2,880 a year: the swinging cutter of a flail mower for grass and brush on stony banks. Two of them hang back to back on each pivot, their cutting ends spread to opposite sides.

- The rotor turns at 2,800 rpm. Pivots lie 78 mm from its axis, on a tube of 50.8 mm radius.
- The pivot bush is 17 mm outside. The lugs beside it leave 13 mm for the pair.
- Pivots follow each other every 47 mm along the rotor, and no strip may stay uncut.
- The hood comes to 185 mm from the rotor's axis. Brackets stand 63 mm beyond the last pivots.
- The cutter must swing back from a stone without touching the tube at its inner end.
- Crews want a second sharp edge before they have to buy new ones.

Stones call for a tough steel that holds an edge: 42CrMo4, laser-cut from 5 mm, bent, then hardened and tempered. Two thicknesses make 10 mm in the 13 mm gap.

The shank is 40 mm wide with a 17.5 mm hole. Its rounded end stays 5 mm off the tube at any swing. At 52 mm from the hole the blade bends 45 degrees into a 54 mm wing. The tip runs at 168 mm radius, 16 mm inside the hood. The wing reaches 42 mm sideways, so neighbours overlap and the last blade stays 21 mm off its bracket. Both edges are ground at 30 degrees, so a blunt blade is turned round.

The blade weighs about 0.17 kg and pulls with 1.7 kN. The wing's share, 0.9 kN at 20 mm off the shank, bends it to 18,000 / 167 = 110 MPa.

The part in build123d (millimetres):

```python
"""Blade. The wing lies on z = 0 along x; both of its edges are ground, so a blunt blade can be turned round."""

import math
from build123d import *

SIDES = (-1, 1)  # left, right
BLADE_T, BLADE_W, BLADE_SHANK, BLADE_WING, BLADE_ANGLE, BLADE_BUSH, BLADE_BEVEL, BLADE_LAND = 5, 40, 52, 54, 45, 17, 30, 1
X, Y, Z = Vector(1, 0, 0), Vector(0, 1, 0), Vector(0, 0, 1)


def sin(degrees):
    return math.sin(math.radians(degrees))


def cos(degrees):
    return math.cos(math.radians(degrees))


def tan(degrees):
    return math.tan(math.radians(degrees))


def at(point, axis=Z, across=None):
    """The place whose z runs along axis, and whose x along across."""
    return Plane(origin=point, x_dir=across or (Y if abs(Vector(axis).normalized().X) > 0.999 else X - Vector(axis) * Vector(axis).X / Vector(axis).length ** 2), z_dir=axis).location


def outline(*points):
    """A face from its corners; a third number rounds that corner."""
    with BuildSketch() as face:
        Polygon(*[p[:2] for p in points], align=None)
        for p in points:
            if len(p) > 2 and p[2]:
                fillet(face.vertices().sort_by_distance((*p[:2], 0))[0], p[2])
    return face.sketch


def folded(t, radius, *points):
    """The section of a folded sheet: the metal lies left of the line through points, with that inside radius at each fold."""
    ways = [(Vector(b) - Vector(a)).normalized() for a, b in zip(points, points[1:])]
    near, far = [], []
    for p, a, b in zip(points, [ways[0], *ways], [*ways, ways[-1]]):
        turn = a.cross(b).Z
        q = Vector(p) + Z.cross(a + b) * t / (1 + a.dot(b))
        near.append((*p, 0 if abs(turn) < 1e-9 else radius + t * (turn > 0)))
        far.append((q.X, q.Y, 0 if abs(turn) < 1e-9 else radius + t * (turn < 0)))
    return outline(*near, *far[::-1])


def blade_eye():
    """The hole of a blade, on the face that lies against its twin; x points to the bend, z into the metal."""
    return at((-BLADE_SHANK * cos(BLADE_ANGLE), 0, BLADE_SHANK * sin(BLADE_ANGLE)), (sin(BLADE_ANGLE), 0, cos(BLADE_ANGLE)))


reach, rise = BLADE_SHANK + BLADE_W / 2, (BLADE_T - BLADE_LAND) / tan(BLADE_BEVEL)
with BuildPart() as blade:
    with BuildSketch(Plane.XZ):
        add(folded(BLADE_T, 13, (-reach * cos(BLADE_ANGLE), reach * sin(BLADE_ANGLE)), (0, 0), (BLADE_WING, 0)))
    extrude(amount=BLADE_W / 2, both=True)
    with BuildSketch(Plane(blade_eye())):
        Rectangle(BLADE_W, BLADE_W + 2, align=(Align.MAX, Align.CENTER))
        RectangleRounded(BLADE_W, BLADE_W, 16, mode=Mode.SUBTRACT)
        Circle((BLADE_BUSH + 0.5) / 2)
    extrude(amount=BLADE_T, mode=Mode.SUBTRACT)
    with BuildSketch(Plane.YZ):
        for s in SIDES:
            add(outline((s * (BLADE_W / 2 - rise), 0), (s * BLADE_W / 2, 0), (s * BLADE_W / 2, BLADE_T - BLADE_LAND)))
    extrude(amount=2 * BLADE_WING, both=True, mode=Mode.SUBTRACT)

result = blade.part
```
